The pan carries a 2.5-inch drive into a slot card.

Datum: X back from the bracket's face, Y from the drive's centre line, Z from the board's underside.

- Drive: up to 70.1 wide, 9.5 thick, hung below Z 12.6, plug end X 117.4. M3 countersunk screws, heads to Z 13.5, at X 26.8 and 103.4, Y ±30.86.
- Track: ledges at Z 2.57, |Y| 32 to 38; side guides Y ±35.9; roof runners Z 13.4 and earth springs, both at Y ±24.5; stops X 120.6, Y ±30.
- Front block under the floor, X 7.3 to 16.5: M2 screws at (13.6, 27.8) and (14.3, ±13); hinge pin 1.97 at (7.3, 29.5).
- Mouth: a lip at X 4.9, Y 35.9 upwards, Z 3.3 to 14.3; opposite, a pad at Y -36.05, Z 5.5 to 11.5.

The computer's window ends at Z 13.98. Plug force 60 N. Upside down, the pan must stop 20 mm short. 25 W to cool. 20,000 a year.

A shallow channel of 0.5 stainless 304 from a progressive die needs no coating where it slides and earths. Its rails stand 70.4 apart inside and end at Z 2.6, just over the ledges.

The floor is weak after three 20 x 20 air windows, so two ribs 0.6 high run along it. They end at Z 13.7, inside the window and 0.2 over the drive's screw heads; a 0.8 floor would put them at 14.0, outside.

The key is a barb lanced from the lower rail at X 78, reaching Y -37.2 at Z 4. It passes below the pad. Upside down it meets the lip with the pan still 76 mm out.

Tongues at the rear of rails and floor bend in 26 degrees. They lead the pan through the mouth and under the earth springs. One more at the front of the upper rail leads it out under the lip. The burr faces inward, away from the hand.

The model, in FreeCAD:

```python
"""Tray pan."""

import math

import FreeCAD as App
import Part
from FreeCAD import Vector

DRIVE_END = 117.4
DRIVE_ROOM = 70.4
DRIVE_HOLES = [(DRIVE_END - x, s * 61.72 / 2) for x in (14, 90.6) for s in (1, -1)]
DRIVE_HOLE_D, DRIVE_SINK_D = 3.3, 4
M2_CLEAR = 2.2
PAN_T = PAN_R = 0.5
FLOOR_Z, RAIL_Z, PAN_X0, PAN_X1, PAN_CORNER = 12.6, 2.6, 4.8, 120.6, 1.5
RAIL_X0, RAIL_CHAMFER = 14, 1
PAN_Y = DRIVE_ROOM / 2 + PAN_T
VENT, VENT_R, VENT_XS = 20, 2, (35.5, 65.5, 95.5)
RIB_Y, RIB_W, RIB_H, RIB_X0, RIB_X1 = 19.9, 3.2, 0.6, 13, 119
RIB_HOLE, RIB_HOLE_D = (48, -RIB_Y), 2
BEAD_X, BEAD_Y, BEAD_L, BEAD_W, BEAD_H = 94, 13.5, 4.6, 1.2, 0.5
LEAD_ANGLE, LEAD_ROOT = 26, 0.7  # of the tongues that lead the tray in and out
NOSE, FLOOR_LEAD, FRONT_LEAD = (6.5, 9, 2.8), (2.6, 4, 0.5), (2.3, 3, 0.5)  # their length, width and taper
NOSE_Z, FRONT_LEAD_Z = RAIL_Z + NOSE[1] / 2, 8.7
BARB_X, BARB_Z, BARB_W, BARB_L = 78, 3.9, 6, 1.7  # the key: it passes below the pad at the mouth, but upside down it meets the lip
BARB_R = 0.05
ROOF_Z = 14.7
LEAF_Y = 24.5
PIVOT_X = 7.3
PIVOT_Y = 29.5
PIN_HOLE = 2.1
BLOCK_X1 = 16.5
BOSS_D = 4.4
BLOCK_SCREWS = [(13.6, 27.8), *[(BLOCK_X1 - BOSS_D / 2, s * 13) for s in (1, -1)]]  # the first is the one by the hinge pin

t, mid = PAN_T, PAN_T / 2
y, high, top, flat = PAN_Y - mid, FLOOR_Z + mid, FLOOR_Z + t, PAN_Y - t - PAN_R


def nearest(shape, point):
    """The edge whose middle is nearest to a point."""
    return min(shape.Edges, key=lambda edge: edge.CenterOfMass.distanceToPoint(Vector(*point)))


def upright(shape):
    """The edges along Z."""
    return [edge for edge in shape.Edges if abs(edge.tangentAt(edge.FirstParameter).z) > 0.99]


def prism(points, direction):
    """Extrudes the polygon through these points."""
    corners = [Vector(*point) for point in points]
    return Part.Face(Part.makePolygon(corners + corners[:1])).extrude(Vector(*direction))


def bend(sheet, outer, inner, r):
    """Rounds the two edges of a sheet's bend, each given by its middle."""
    sheet = sheet.makeFillet(r + t, [nearest(sheet, outer)])
    return sheet.makeFillet(r, [nearest(sheet, inner)])


def emboss(pan, rib):
    """Raises a rib from the floor of the pan."""
    return pan.fuse(rib).cut(rib.translated(Vector(0, 0, -t)))


def ridge(length, width, height):
    """A rib with 45 degree walls above the floor, its foot as deep as the sheet."""
    l, w, h = length + 2 * height, width + 2 * height, t + height
    rib = Part.makeBox(l, w, h, Vector(-l / 2, -w / 2, FLOOR_Z))
    rib = rib.makeFillet(width / 4 + height, upright(rib))
    rim = [edge for edge in rib.Edges if abs(edge.CenterOfMass.z - FLOOR_Z - h) < 1e-5]
    return rib.makeChamfer(height, rim)


def tongue(length, width, taper):
    """The outline of a lead-in of the pan, along X from the line on which it is bent."""
    side = [(-2 * LEAD_ROOT, width / 2), (LEAD_ROOT / 2, width / 2), (length, width / 2 - taper)]
    outline = prism([(x, -y, -1) for x, y in side] + [(x, y, -1) for x, y in side[::-1]], (0, 0, 2))
    tip = [edge for edge in upright(outline) if edge.CenterOfMass.x > LEAD_ROOT]
    return outline.makeFillet(PAN_R, tip)


def lead_in(length, width, taper):
    """That tongue, bent toward Z."""
    angle = math.radians(LEAD_ANGLE)
    c, s = math.cos(angle), math.sin(angle)
    skew = mid * math.tan(angle / 2)
    end = length + 1
    profile = [
        (-2 * LEAD_ROOT, -mid),
        (skew, -mid),
        (end * c + mid * s, end * s - mid * c),
        (end * c - mid * s, end * s + mid * c),
        (-skew, mid),
        (-2 * LEAD_ROOT, mid),
    ]
    sheet = prism([(x, width, z) for x, z in profile], (0, -2 * width, 0))
    sheet = bend(sheet, (skew, 0, -mid), (-skew, 0, mid), PAN_R)
    outline = tongue(length, width, taper).rotated(Vector(0, 0, 0), Vector(0, 1, 0), -LEAD_ANGLE)
    return sheet.common(outline)


def placed(shape, origin, x_dir, normal):
    x_dir, normal = Vector(*x_dir), Vector(*normal)
    shape = shape.copy()
    shape.Placement = App.Placement(Vector(*origin), App.Rotation(x_dir, normal.cross(x_dir), normal, "ZXY"))
    return shape


def channel(half_width, height, r):
    """A block as long as the rails, with its two long upper edges rounded."""
    length = PAN_X1 - RAIL_X0
    block = Part.makeBox(length, 2 * half_width, height, Vector(RAIL_X0, -half_width, RAIL_Z))
    edges = [nearest(block, (RAIL_X0 + length / 2, s * half_width, RAIL_Z + height)) for s in (1, -1)]
    return block.makeFillet(r, edges)


nose, floor_lead, front_lead = lead_in(*NOSE), lead_in(*FLOOR_LEAD), lead_in(*FRONT_LEAD)

# floor and rails
inside = channel(PAN_Y - t, FLOOR_Z - RAIL_Z, PAN_R)
pan = channel(PAN_Y, top - RAIL_Z, PAN_R + t)
pan = pan.makeChamfer(RAIL_CHAMFER, [nearest(pan, (RAIL_X0, 0, RAIL_Z))])
pan = pan.cut(inside)

apron = Part.makeBox(RAIL_X0 - PAN_X0, 2 * flat, t, Vector(PAN_X0, -flat, FLOOR_Z))
apron = apron.makeFillet(PAN_CORNER, [nearest(apron, (PAN_X0, s * flat, high)) for s in (1, -1)])
pan = pan.fuse(apron)

# leads the rail out under the lip
pan = pan.fuse(placed(front_lead, (RAIL_X0 - LEAD_ROOT, y, FRONT_LEAD_Z), (-1, 0, 0), (0, -1, 0)))

# the key is lanced out of the lower rail
window = Part.makeBox(BARB_W, t, BARB_L, Vector(BARB_X - BARB_W / 2, -PAN_Y, BARB_Z))
barb_profile = [
    (-PAN_Y, RAIL_Z),
    (t - PAN_Y, RAIL_Z),
    (t - PAN_Y, BARB_Z + mid),
    (-y - BARB_L, BARB_Z + mid),
    (-y - BARB_L, BARB_Z - mid),
    (-PAN_Y, BARB_Z - mid),
]
barb = prism([(BARB_X - BARB_W / 2, v, z) for v, z in barb_profile], (BARB_W, 0, 0))
barb = bend(barb, (BARB_X, t - PAN_Y, BARB_Z + mid), (BARB_X, -PAN_Y, BARB_Z - mid), BARB_R)
pan = pan.cut(window).fuse(barb)

rib = ridge(RIB_X1 - RIB_X0, RIB_W, RIB_H)
bead = ridge(BEAD_L, BEAD_W, BEAD_H).rotated(Vector(0, 0, 0), Vector(0, 0, 1), 90)
for s in (1, -1):
    pan = pan.fuse(placed(nose, (PAN_X1 + LEAD_ROOT, s * y, NOSE_Z), (1, 0, 0), (0, -s, 0)))
    pan = pan.fuse(placed(floor_lead, (PAN_X1 + LEAD_ROOT, s * LEAF_Y, high), (1, 0, 0), (0, 0, -1)))
    pan = emboss(pan, rib.translated(Vector((RIB_X0 + RIB_X1) / 2, s * RIB_Y, 0)))
    pan = emboss(pan, bead.translated(Vector(BEAD_X, s * BEAD_Y, 0)))
pan = pan.removeSplitter()

for x in VENT_XS:
    vent = Part.makeBox(VENT, VENT, ROOF_Z, Vector(x - VENT / 2, -VENT / 2, 0))
    pan = pan.cut(vent.makeFillet(VENT_R, upright(vent)))
for places, d in (
    ([RIB_HOLE], RIB_HOLE_D),
    ([(PIVOT_X, PIVOT_Y)], PIN_HOLE),
    (BLOCK_SCREWS, M2_CLEAR),
    (DRIVE_HOLES, DRIVE_HOLE_D),
):
    for px, py in places:
        pan = pan.cut(Part.makeCylinder(d / 2, ROOF_Z, Vector(px, py, 0)))

sink = DRIVE_SINK_D / 2
for px, py in DRIVE_HOLES:
    pan = pan.cut(Part.makeCone(0, sink, sink, Vector(px, py, top - sink)))

result = pan.removeSplitter()
Part.show(result)
```
